This is the lid of a small electronics box under a drone; it closes the box and cools the video processor. Datum: centre of the box's underside, z up, rear +y.

The lower half meets it at z = 10: 50 x 42 mm, corners R3, with ears threaded M2 on 32.5 x 46 mm. The drone's M2.5 screws pass down through the ears on 42 x 48 mm, from 5 mm pillars. Nothing may stand more than 8 mm above the ears.

The processor is 10 mm square, centred at (11, 1), top at z = 9.6, and gives off 1.5 W. A soft pad, 8 x 8 x 1.5 mm and 5 W/mK, goes on it.

Two sockets rise past the seam: front x −4.8, 14.8 wide, to z = 10.55; left y 8.3, 8.94 wide, to 11.96. Two notches in the lower half need closing from above: front x 8.6, 6.8 wide, down to z = 7.85; rear x −4.5, 16.3 wide, down to 8.85.

Air reaches 40 °C. We build 800 a year.

Heat decides the material. The lid is milled from 6061-T6, with 1 mm walls and a 0.8 mm roof. An 8 mm square boss reaches down from the roof to z = 10.75, which squeezes the pad to 1.15 mm. The pad then costs 3.6 K/W, or 5.4 K at 1.5 W, and the 7 mm boss about 1 K more.

The roof is at z = 18.5, 6.5 mm above the ears, inside the 8 mm allowed.

Two tongues, 6.5 and 16 mm wide and as thick as the wall, reach below the seam and fill the tops of the lower half's notches. They have 0.15 mm of play on each side and rounded lower corners. The two sockets that rise past the seam get windows with the same play.

The ears are 2 mm thick: enough for the countersunk M2 heads, while the threads lie in the lower half. The M2.5 holes are plain, 2.7 mm.

The model, in FreeCAD:

```python
"""Upper shell."""

import math

import FreeCAD as App
import Part
from FreeCAD import Vector

M2, M25 = 2, 2.5
CLEAR = {M2: 2.2, M25: 2.7}
SUNK_HEAD = {M2: 3.8}  # DIN 7991 M2, 90 degrees
COLLAR_T = 1
BOARD_Z = -5.9
BOARD_T = 0.8
PLUG_ROOM = 2
BOX_W, BOX_D, BOX_H, BOX_R, BOX_EDGE_R, SPLIT = 50, 42, 18.5, 3, 1, 10
WALL = 1
ROOF = 0.8
SEAM = 0.15
UPPER_EAR_T = 2
EAR_R = 2.5
EAR_BLEND = 1.05
TONGUE_R = 1
MOUNT_PITCH, SHELL_SCREW_PITCH = (42, 48), (32.5, 46)
CONTROL_Z = -BOARD_Z - COLLAR_T
SPACER_L = PLUG_ROOM
VIDEO_T = 1
VIDEO_Z = CONTROL_Z + BOARD_T + SPACER_L
VIDEO_TOP = VIDEO_Z + VIDEO_T
CARD_X = -4.8
CARD_W = 14.8
CARD_H = 1.85
HDMI_X = 8.6
HDMI_W = 6.5
USB_Y = 8.3
USB_W = 8.94
USB_H = 3.26
LINK_X = -4.5
LINK_SHELF_W = 16
PORT_PLAY = 0.15
PROCESSOR_AT = (11, 1)
PROCESSOR_H = 0.9
PAD_W = 8
PAD_GAP = 1.15


def four(pitch, centre=(0, 0)):
    return [(centre[0] + i * pitch[0] / 2, centre[1] + j * pitch[1] / 2) for i, j in ((1, 1), (-1, 1), (-1, -1), (1, -1))]


def sunk_hole(thread, depth):
    """A countersunk clearance hole from z = 0 down."""
    hole_r, mouth_r = CLEAR[thread] / 2, SUNK_HEAD[thread] / 2
    sink = mouth_r - hole_r
    hole = Part.makeCylinder(hole_r, depth - sink, Vector(0, 0, -depth))
    return hole.fuse(Part.makeCone(hole_r, mouth_r, sink, Vector(0, 0, -sink)))


def rounded_block(width, depth, radius, bottom, top, centre=(0, 0)):
    """A block with rounded upright edges."""
    block = Part.makeBox(width, depth, top - bottom, Vector(centre[0] - width / 2, centre[1] - depth / 2, bottom))
    return block.makeFillet(radius, [e for e in block.Edges if abs(e.Vertexes[0].Z - e.Vertexes[-1].Z) > 1e-5])


def line(start, end):
    return Part.LineSegment(start, end).toShape()


def arc(centre, start, end):
    """The shorter arc about a centre."""
    way = ((start + end) * 0.5 - centre).normalize()
    return Part.Arc(start, centre + way * (start - centre).Length, end).toShape()


def towards(centre, radius, target):
    """The point of a circle that faces a target."""
    return centre + (target - centre).normalize() * radius


def ear(i, j, ear_t):
    """The two-lobed ear at one corner of the box, rooted inside the box."""
    outer, inner = Vector(*four(MOUNT_PITCH)[0], 0), Vector(*four(SHELL_SCREW_PITCH)[0], 0)
    box = Vector(BOX_W / 2 - BOX_R, BOX_D / 2 - BOX_R, 0)
    reach = EAR_R + EAR_BLEND

    # centres of the blends: ear to box corner, lobe to lobe, ear to wall
    blend_x = outer.x + reach
    at_corner = Vector(blend_x, box.y + math.sqrt((BOX_R + EAR_BLEND) ** 2 - (blend_x - box.x) ** 2), 0)
    apart = outer - inner
    across = Vector(-apart.y, apart.x, 0).normalize()
    at_lobes = (outer + inner) * 0.5 + across * math.sqrt(reach ** 2 - apart.Length ** 2 / 4)
    at_wall = Vector(inner.x - reach, BOX_D / 2 + EAR_BLEND, 0)

    outline = (
        towards(box, BOX_R, at_corner),
        Vector(outer.x + EAR_R, at_corner.y, 0),
        Vector(outer.x + EAR_R, outer.y, 0),
        towards(outer, EAR_R, at_lobes),
        towards(inner, EAR_R, at_lobes),
        Vector(inner.x - EAR_R, inner.y, 0),
        Vector(inner.x - EAR_R, at_wall.y, 0),
        Vector(at_wall.x, BOX_D / 2, 0),
        Vector(at_wall.x, box.y, 0),
    )
    a, b, c, d, e, f, g, h, k = [Vector(i * p.x, j * p.y, SPLIT) for p in outline]
    outer, inner, box, at_corner, at_lobes, at_wall = [
        Vector(i * p.x, j * p.y, SPLIT) for p in (outer, inner, box, at_corner, at_lobes, at_wall)]
    plan = Part.Face(Part.Wire([
        arc(at_corner, a, b),
        line(b, c),
        arc(outer, c, d),
        arc(at_lobes, d, e),
        arc(inner, e, f),
        line(f, g),
        arc(at_wall, g, h),
        line(h, k),
        line(k, box),
        line(box, a),
    ]))
    body = plan.extrude(Vector(0, 0, ear_t))
    return body.makeChamfer(SEAM, [edge for edge in body.Edges
                                   if abs(edge.CenterOfMass.z - SPLIT - ear_t) < 1e-4
                                   and abs(edge.CenterOfMass.y) > BOX_D / 2 - WALL])


def port_windows():
    """The four ports as (port's middle on the wall's outside, width along the wall, top); a tongue of the upper shell closes those that lie under the seam."""
    return {"card": ((CARD_X, -BOX_D / 2), CARD_W + 2 * PORT_PLAY, VIDEO_TOP + CARD_H + PORT_PLAY),
            "usb": ((-BOX_W / 2, USB_Y), USB_W + 2 * PORT_PLAY, VIDEO_TOP + USB_H + PORT_PLAY),
            "hdmi": ((HDMI_X, -BOX_D / 2), HDMI_W + 2 * PORT_PLAY, VIDEO_Z + PORT_PLAY),
            "link": ((LINK_X, BOX_D / 2), LINK_SHELF_W + 2 * PORT_PLAY, VIDEO_TOP + PORT_PLAY)}


def through_wall(at, width, top):
    """A notch through the wall, from its top down."""
    x, y = width, 2 * WALL + 1
    if abs(at[0]) == BOX_W / 2:
        x, y = y, x
    return Part.makeBox(x, y, SPLIT, Vector(at[0] - x / 2, at[1] - y / 2, top - SPLIT))


def tub(outside, plate_t, ear_t):
    """The upper half of the box, from its outside face to the seam."""
    half = rounded_block(BOX_W, BOX_D, BOX_R, SPLIT, outside)
    half = half.makeFillet(BOX_EDGE_R, [e for e in half.Edges if abs(e.CenterOfMass.z - outside) < 0.01])
    half = half.multiFuse([ear(i, j, ear_t) for i, j in ((1, 1), (-1, 1), (-1, -1), (1, -1))]).removeSplitter()
    half = half.makeChamfer(SEAM, [e for e in half.Edges if abs(e.CenterOfMass.z - SPLIT) < 1e-4])
    return half.cut(rounded_block(BOX_W - 2 * WALL, BOX_D - 2 * WALL, BOX_R - WALL + 0.1, SPLIT, outside - plate_t))


shell = tub(BOX_H, ROOF, UPPER_EAR_T)

# takes the processor's heat
pad = rounded_block(PAD_W, PAD_W, 1, VIDEO_TOP + PROCESSOR_H + PAD_GAP, BOX_H - ROOF, PROCESSOR_AT)
shell = shell.fuse(pad).removeSplitter()

for at, width, top in port_windows().values():
    if top > SPLIT:
        shell = shell.cut(through_wall(at, width, top))
    else:
        tongue_w = width - 2 * PORT_PLAY
        middle_y = at[1] * (1 - WALL / BOX_D)
        tongue = Part.makeBox(tongue_w, WALL, SPLIT + SEAM - top, Vector(at[0] - tongue_w / 2, middle_y - WALL / 2, top))
        tongue = tongue.makeFillet(TONGUE_R, [e for e in tongue.Edges
                                              if abs(e.CenterOfMass.z - top) < 0.01
                                              and abs(e.CenterOfMass.y - middle_y) < 0.01])
        shell = shell.fuse(tongue).removeSplitter()

for x, y in four(SHELL_SCREW_PITCH):
    shell = shell.cut(sunk_hole(M2, UPPER_EAR_T).translated(Vector(x, y, SPLIT + UPPER_EAR_T)))
for x, y in four(MOUNT_PITCH):
    shell = shell.cut(Part.makeCylinder(CLEAR[M25] / 2, UPPER_EAR_T, Vector(x, y, SPLIT)))

result = shell
Part.show(result)
```
